Two steel plates, 2.5 mm thick and level with each other, form a split ring round a wafer chuck and hold its slide during transport. Design the link that ties them together, one on each side of the chuck.

Each link bridges a 5 mm gap between the plates. It lies on their upper faces over two M2.5 threads 17 mm apart, one in each plate, on a line 19.5 mm from the chuck's axis. The screws are 6 mm long, with washers 5 mm across and 1.1 mm thick in all.

The chuck, 32 mm across, rises between the links. On the right, a lift pin 8 mm across stands 28.5 mm from the chuck's axis, level with the middle of the gap. Both links should be alike.

A transport shock pulls the plates apart with 140 N, so 70 N a link. The air is clean. Yearly need: 600.

A flat strip does this, 24 x 6 x 2 mm, laser-cut from 304 with two drilled 2.9 mm holes 17 mm apart. It is tumbled and passivated, and needs no plating.

The width comes from the neighbours. The 5 mm washers want a full seat, and between chuck and pin there are only 8.5 mm. At 6 mm wide the link clears the chuck by 0.5 mm and the pin by 2 mm.

The thickness suits the screws: 6 mm less 1.1 mm of washers and 2 mm of link leaves 2.9 mm, enough to fill the plate's 2.5 mm thread.

At a hole the section is 3.1 x 2 = 6.2 mm², so 70 N gives 11 MPa. The link lies on top of the plates, 2.25 mm from their middle, which adds at most 70 x 2.25 / 2.07 = 76 MPa of bending. Annealed 304 yields at about 200 MPa.

The model, in build123d:

```python
"""Lock link. Origin in the middle of its underside, 19.5 mm from the chuck's axis; its length runs along y."""

from build123d import *

UP = (0, 0, 1)


def span(size, middle=0):
    return middle - size / 2, middle + size / 2


CLEAR = {2: 2.4, 2.5: 2.9, 3: 3.4, 4: 4.5, 5: 5.5, 6: 6.6}
LINK_W = 6
LINK_L = 24
LINK_T = 2
LINK_R = 0.5
LINK_PITCH = 17


def seat(at, out, x_dir=None):
    """The place of a part whose own z axis points along out."""
    return Plane(origin=at, z_dir=out, x_dir=x_dir).location


def boss(points, along, d, length, mode=Mode.ADD):
    with Locations(*[seat(p, along) for p in points]):
        Cylinder(d / 2, length, align=(Align.CENTER, Align.CENTER, Align.MIN), mode=mode)


def bore(points, along, d, depth):
    """Through holes, or flat-bottomed ones."""
    boss(points, along, d, depth, Mode.SUBTRACT)


def prism(section, axis, limits, mode=Mode.ADD):
    """Extrudes a section between two coordinates. It is drawn in y, z for "X"; x, z for "Y"; x, y for "Z"."""
    low, high = sorted(limits)
    plane = {"X": Plane.YZ.offset(low), "Y": Plane.XZ.offset(-high), "Z": Plane.XY.offset(low)}[axis]
    extrude(plane * section, amount=high - low, dir=plane.z_dir, mode=mode)


def rectangle(u, v, radius=0, corner=0):
    with BuildSketch() as section:
        with Locations((sum(u) / 2, sum(v) / 2)):
            Rectangle(abs(u[1] - u[0]), abs(v[1] - v[0]))
        if radius:
            fillet(section.vertices(), radius)
        if corner:
            chamfer(section.vertices(), corner)
    return section.sketch


with BuildPart() as link:
    prism(rectangle(span(LINK_W), span(LINK_L), radius=LINK_R), "Z", (0, LINK_T))
    bore([(0, y, 0) for y in span(LINK_PITCH)], UP, CLEAR[2.5], LINK_T)

result = link.part
```
